A laminated motor core can't hold threads, so three loose bars in its back take the screws that hang it from a carriage. Each slides from the side into a T-slot 38 mm long, 10.4 mm wide and 5.4 mm high inside its coating, under lips 2.5 mm thick with a 4.7 mm gap between them. Two M4 screws come down through the gap, 12 mm either side of the slot's middle, and end 8 mm below the core's back, in a groove 4.7 mm wide and 0.5 mm deep in the slot's floor. A bar carries a third of the 1,400 N with which magnets pull the core, and of the 210 N thrust. The core is cast in resin with the bars in it, before the screws go in; 900 bars are needed a year.

Each screw carries 1,400/6 = 233 N from the magnets, little for an M4, so the bar only has to give a sound thread and slide in easily.

Bright flat bar of 10 x 5 mm is a stock size and fits the slot with 0.4 mm of play both ways. Nothing needs milling: the bar is sawn to 37 mm, half a millimetre short of the core at each end, drilled and tapped.

Mild steel gives the M4 five millimetres of thread, 1.25 diameters. The holes go right through, since the screws end 0.5 mm below the bar. Tumbling takes off the burrs that would scratch the slot's coating, and a thin zinc layer stops rust before the resin is cast.

That resin would run in at the slot's open ends, fill the threads and set the loose bar out of place. So waxed M4 grub screws must first go through the mould's lid into both holes, finger-tight on the groove's floor: they centre the bar, press it up against the lips and keep the holes free. Once the resin has set they come out, and the wax is washed off the threads.

The part in OpenSCAD (millimetres):

```openscad
// Nut bar.

$fn = 96;

MAGNET_L = 40;
CORE_W = MAGNET_L - 2;
BAR_L = CORE_W - 1;
BAR_W = 10;
BAR_T = 5;
BAR_HOLE_Y = 12;
eps = 0.01;

module drill(places, d, depth) {
    for (p = places)
        translate([p[0], p[1], -depth - eps])
            cylinder(d = d, h = depth + 2 * eps);
}

difference() {
    translate([-BAR_W / 2, -BAR_L / 2, -BAR_T])
        cube([BAR_W, BAR_L, BAR_T]);
    drill([[0, -BAR_HOLE_Y], [0, BAR_HOLE_Y]], 4, BAR_T);
}
```
